A wardrobe's glass door, 420 x 2110 mm and 12 kg, hangs by this frame member. Measure from the door's hinge edge, its rear face and its mid height.

- The 4 mm pane lies with its middle plane 18.5 mm before the rear face, its edge 3 mm in. A soft gasket fills 1 mm on each face and reaches 7.2 mm in.
- No more than 10 mm of frame may cover the glass, and the door may be 25 mm thick.
- Cross members of the same profile meet it at right angles, cut at 45°.
- Corner connectors reach 86.7 mm in from each end. They are 41.6 mm wide, centred 22.5 in, and lie 3.5 to 13.6 mm from the rear face. M4 screws hold them from behind, 28.5 in, 50 and 72 from each end.
- Four hinge cups, 35 mm across and 12.5 deep, are centred 22.5 in at heights ±310 and ±930. Their 3.5 mm tapping screws are 28.5 in, 24 above and below.
- 3,000 a year.

Hinge cups need width, but the glass should hide it. I put a hollow box, 45 mm wide, behind the pane and only an 8 mm rim in front, with a 6 mm slot between for glass and gasket. The section is 23 mm deep. Its 12 mm hollow takes the connectors, and the cups end 1.5 mm short of its front wall.

Most walls are 1.5 mm, the slot's floor is 1.2 mm and the rear wall 2 mm. Along the line of screws, 28.5 mm in, a 10 mm wide rib thickens it to 3.5 mm, so the tapping screws have more metal to bite in. Their pilots are 2.8 mm, and the connector screws pass through 4.5 mm holes.

It is extruded in aluminium 6063, because one die gives slot, hollow and rib together. The bar is then mitred to 2110 mm, drilled in a jig and anodised.

The part in CadQuery (millimetres):

```python
"""Hinge upright."""

import cadquery as cq

HEIGHT = 2160
DOOR_T = 23
FLOOR_GAP = 10
PLINTH_H = 40
BASE_Z = FLOOR_GAP + PLINTH_H
DOOR_H = HEIGHT - BASE_Z
FRAME_W, RIM_W = 45, 8
WALL, REAR_WALL, SLOT_FLOOR, GLASS_T, GASKET_T = 1.5, 2, 1.2, 4, 1
SLOT_W = GLASS_T + 2 * GASKET_T
HOLLOW_T = DOOR_T - SLOT_W - 2 * WALL - REAR_WALL
RIB_X, RIB_W, RIB_T = FRAME_W / 2 + 6, 10, 3.5  # the rear wall is thicker along its line of screws
KEY_SCREW_AT = (50, 72)
HINGE_PITCH = 620
HINGE_Z = [HINGE_PITCH * (n - 1.5) for n in range(4)]
CUP_D = 35
CUP_X = FRAME_W / 2
CUP_SCREWS = [(RIB_X, z) for z in (-24, 24)]
TAPPING_PILOT = (2.8, RIB_T)
BOTH = (-1, 1)


def bore(body, hole, points):
    """Holes in the rear face, at (x, z) points."""
    diameter, depth = hole
    return (
        body.copyWorkplane(cq.Workplane("XZ"))
        .pushPoints(points)
        .circle(diameter / 2)
        .cutBlind(depth)
    )


def frame_section(length):
    """A hollow box behind the glass, and a narrow rim before it."""
    slot_front = -DOOR_T + WALL
    slot_back = slot_front + SLOT_W
    outline = [
        (0, 0),
        (0, -DOOR_T),
        (RIM_W, -DOOR_T),
        (RIM_W, slot_front),
        (SLOT_FLOOR, slot_front),
        (SLOT_FLOOR, slot_back),
        (FRAME_W, slot_back),
        (FRAME_W, 0),
    ]
    hollow = (
        cq.Workplane("XY")
        .box(FRAME_W - 2 * WALL, HOLLOW_T, length)
        .edges("|Z")
        .fillet(0.4)
        .translate((FRAME_W / 2, -REAR_WALL - HOLLOW_T / 2, 0))
    )
    rib = (
        cq.Workplane("XY")
        .box(RIB_W, RIB_T, length)
        .edges("|Z")
        .fillet(1)
        .translate((RIB_X, -RIB_T / 2, 0))
    )
    return (
        cq.Workplane("XY")
        .polyline(outline)
        .close()
        .extrude(length / 2, both=True)
        .edges("|Z")
        .filter(lambda e: abs(e.Center().x - SLOT_FLOOR) > 0.01)
        .fillet(0.6)
        .cut(hollow)
        .union(rib)
    )


def mitred(bar, length):
    # 45 degree ends, longest at x = 0
    x0, x1 = -FRAME_W, 2 * FRAME_W
    envelope = (
        cq.Workplane("XZ")
        .polyline([
            (x0, x0 - length / 2),
            (x1, x1 - length / 2),
            (x1, length / 2 - x1),
            (x0, length / 2 - x0),
        ])
        .close()
        .extrude(2 * DOOR_T, both=True)
    )
    return bar.intersect(envelope)


def frame_member(length):
    member = mitred(frame_section(length), length)
    return bore(member, (4.5, RIB_T), [(RIB_X, s * (length / 2 - at)) for s in BOTH for at in KEY_SCREW_AT])


upright = frame_member(DOOR_H)
upright = bore(upright, (CUP_D, RIB_T), [(CUP_X, z) for z in HINGE_Z])
upright = bore(upright, TAPPING_PILOT, [(x, hinge + z) for hinge in HINGE_Z for x, z in CUP_SCREWS])

result = upright
```
